A gripper's controller, 62 mm across with its underside at z = 13.9 and a plug down to 9.1, needs a bottom that also holds the supply lead; z = 0 is the base's underside. The surrounding base has a 6.5 mm floor, radius 45.5 inside up to z = 21, 12.4 mm lugs at x ±35.1, y ±20.2, 6.6 mm lugs at radius 43, 42° and 138°, and a 10 mm boss at x = 25 up to 8.5. Above z = 21 the body has the same room, less 6 mm lugs round four M2.5 threads at radius 42.5 (65°, 167°, 193°, 295°) and a lamp boss, 8 mm wide, beyond y = −39.5. Below the four threads and inward of the lead's notch, troughs from radius 33.4 to 45.2 take the base's floor down to z = 2. The 6 mm lead enters from −x at z = 10.5 through a notch 14.8 mm wide with its floor at z = 2. Its 9.5 mm rubber sleeve has an 11.5 × 1.5 mm collar, inner face at x = −42; a separate clamp closes the upper half. Indoors, IP40; 400 a year.

Lugs, boss, notch and half a cable seat make an irregular tub. At 400 a year it is sintered from PA12 powder, open side up, which needs no mould.

The outline follows the body's room with 0.4 mm of play, so one plan clears both base and body. Floor and walls are 1.5 mm. The floor lies from z = 7 to 8.5, which leaves 0.5 mm over the base and 0.6 mm under the plug; a dome clears the base's boss. The rim rises 2 mm past the seam as a dust lip.

A tongue, 14 mm wide, fills the base's notch down to z = 2.5. Above it lies the lower half of the cable seat: a 9.0 mm bore squeezes the sleeve, a pocket holds its collar, and three ribs bite 0.6 mm into the bare jacket. Pull therefore stops at the jacket, before it reaches the cores.

Four 2.9 mm holes take the screws from below; their heads, 2.5 mm high, stand in the base's troughs.

CAD program (CadQuery, mm):

```python
"""Board cover. A tub round the controller, whose lip stands in the skirt; the lower half of the cable entry is part of it."""

from math import cos, radians, sin
import cadquery as cq

CLEARANCE = {2: 2.4, 2.5: 2.9, 3: 3.4, 4: 4.5, 6: 6.6}
EDGE = 0.4
WALL = 2
BASE_D, BASE_H = 95, 21
ROOM_R = BASE_D / 2 - WALL
CORNER_R = 4.2
FLANGE_PCD = 50
PIN_BOSS_D = 10
PIN_BOSS_TOP = 8.5
BASE_FLOOR = 6.5
BASE_SCREW_R = 40.5
BASE_SCREW_ANGLE = 30
LUG_D = 12.4
BASE_DOWEL_R, BASE_DOWEL_ANGLE, DOWEL_LUG_D = 43, 42, 6.6
CABLE_D = 6
CABLE_Z = 10.5
RELIEF_D = 9.5
COLLAR_D, COLLAR_L, COLLAR_X, SQUEEZE = 11.5, 1.5, 43.5, 0.5
CLAMP_X, CLAMP_W, TONGUE_W, TONGUE_BOTTOM = 34, 32, 14, 2.5
GRIP_RIBS, GRIP_PITCH, GRIP_RIB_W, GRIP_BITE = 3, 2.4, 0.9, 0.6  # ribs that bite into the jacket all round
COVER_T, COVER_PLAY, COVER_LIP, COVER_BOSS_D, SPLIT_PLAY = 1.5, 0.4, 2, 8, 0.2
COVER_SCREW_R, COVER_SCREW_ANGLES, COVER_LUG_D = 42.5, (65, 167, 193, 295), 6
SMALL_SCREW = 2.5
LAMP_BOSS_R = 39.5
LAMP_BOSS_W = 8
Z_COVER = BASE_FLOOR + 0.5


def polar(r, angle):
    return r * cos(radians(angle)), r * sin(radians(angle))


def ring(r, angles):
    return [polar(r, a) for a in angles]


def four_ways(r, angle):
    """Four places, mirrored about both axes."""
    return ring(r, (angle, 180 - angle, 180 + angle, -angle))


def at_height(z, x=0, y=0):
    return cq.Workplane("XY", origin=(x, y, z))


BASE_SCREWS = four_ways(BASE_SCREW_R, BASE_SCREW_ANGLE)
BASE_DOWELS = four_ways(BASE_DOWEL_R, BASE_DOWEL_ANGLE)[:2]
FLANGE_PIN = polar(FLANGE_PCD / 2, 0)
COVER_SCREWS = ring(COVER_SCREW_R, COVER_SCREW_ANGLES)


def lugged_room(z, depth, *blocks, lugs=(), inset=0):
    """The inside of base and skirt: a round room less the lugs of screws and dowels, and any further lugs and blocks (x, y, width, height)."""
    room = at_height(z).circle(ROOM_R - CORNER_R).extrude(1)
    for places, d in ((BASE_SCREWS, LUG_D), (BASE_DOWELS, DOWEL_LUG_D), *lugs):
        room = room.cut(at_height(z).pushPoints(places).circle(d / 2 + CORNER_R).extrude(1))
    for x, y, width, height in blocks:
        room = room.cut(
            at_height(z, x, y)
            .rect(width + 2 * CORNER_R, height + 2 * CORNER_R)
            .extrude(1)
            .edges("|Z")
            .fillet(CORNER_R + EDGE)
        )
    outline = room.faces("<Z").val().outerWire().offset2D(CORNER_R - inset)
    return at_height(z).newObject(outline).toPending().extrude(depth)


def skirt_room(z, depth, *blocks, inset=0):
    """With the lamp's boss and the lugs of the cover's screws."""
    lamp_boss = (0, -LAMP_BOSS_R - LAMP_BOSS_W, LAMP_BOSS_W, 2 * LAMP_BOSS_W)
    return lugged_room(z, depth, lamp_boss, *blocks, lugs=[(COVER_SCREWS, COVER_LUG_D)], inset=inset)


# radius along x, way out of the cover along y
CABLE_ENTRY = cq.Plane(origin=(-COLLAR_X, 0, CABLE_Z), xDir=(0, 0, 1), normal=(0, -1, 0))


def cable_seat():
    """What cover and clamp close round: the strain relief, its collar, and the ribs on the bare jacket."""
    sleeve, collar, jacket, rib = (RELIEF_D - SQUEEZE) / 2, (COLLAR_D + SPLIT_PLAY) / 2, (CABLE_D + SPLIT_PLAY) / 2, CABLE_D / 2 - GRIP_BITE
    back, end = -COLLAR_L - SPLIT_PLAY, CLAMP_X - COLLAR_X
    middles = [(back + end) / 2 + GRIP_PITCH * ((GRIP_RIBS - 1) / 2 - k) for k in range(GRIP_RIBS)]
    ribs = [corner for z in middles for corner in ((jacket, z + GRIP_RIB_W), (rib, z + GRIP_RIB_W / 2), (rib, z - GRIP_RIB_W / 2), (jacket, z - GRIP_RIB_W))]
    return (
        cq.Workplane(CABLE_ENTRY)
        .polyline([(0, RELIEF_D), (sleeve, RELIEF_D), (sleeve, 0), (collar, 0), (collar, back), (jacket, back), *ribs, (jacket, end), (0, end)])
        .close()
        .revolve(360, (0, 0), (0, 1))
    )


def cable_block(z, depth, width, inner_x):
    """The cable entry: the bay between two lugs, and the tongue that closes the base's notch."""
    return (
        at_height(z)
        .rect(BASE_D, TONGUE_W)
        .extrude(depth)
        .intersect(at_height(z).circle(BASE_D / 2).extrude(depth))
        .union(lugged_room(z, depth, inset=COVER_PLAY))
        .intersect(at_height(z, -inner_x - BASE_D / 2).rect(BASE_D, width).extrude(depth))
    )


bay = (-CLAMP_X - COVER_PLAY - LUG_D / 2, 0, LUG_D, 2 * BASE_SCREWS[0][1])
floor, rim = Z_COVER + COVER_T, BASE_H + COVER_LIP

cover = skirt_room(Z_COVER, rim - Z_COVER, bay, inset=COVER_PLAY)
bosses = (
    at_height(Z_COVER)
    .pushPoints([COVER_SCREWS[0], COVER_SCREWS[3]])
    .circle(COVER_BOSS_D / 2)
    .extrude(BASE_H - Z_COVER)
    .intersect(at_height(Z_COVER).circle(ROOM_R - COVER_PLAY).extrude(BASE_H - Z_COVER))
)
cover = (
    cover.union(bosses)
    .union(cable_block(Z_COVER, CABLE_Z - Z_COVER, CLAMP_W, CLAMP_X - COVER_T))
    .union(cable_block(TONGUE_BOTTOM, Z_COVER - TONGUE_BOTTOM, TONGUE_W, CLAMP_X))
    .cut(skirt_room(floor, rim, bay, inset=COVER_PLAY + COVER_T))
)

# a dome over the base's pin boss
height = PIN_BOSS_TOP - BASE_FLOOR
cover = cover.union(
    at_height(Z_COVER, *FLANGE_PIN).circle(PIN_BOSS_D / 2 + COVER_PLAY + COVER_T).extrude(height + COVER_T)
).cut(
    at_height(Z_COVER, *FLANGE_PIN).circle(PIN_BOSS_D / 2 + COVER_PLAY).extrude(height)
)

cover = cover.cut(cable_seat())
# the cores' way, which the clamp closes
cover = cover.cut(at_height(floor, -CLAMP_X).box(2 * COVER_T, RELIEF_D, rim, centered=(False, True, False)))
cover = cover.cut(at_height(0).pushPoints(COVER_SCREWS).circle(CLEARANCE[SMALL_SCREW] / 2).extrude(rim + 1))

result = cover
```
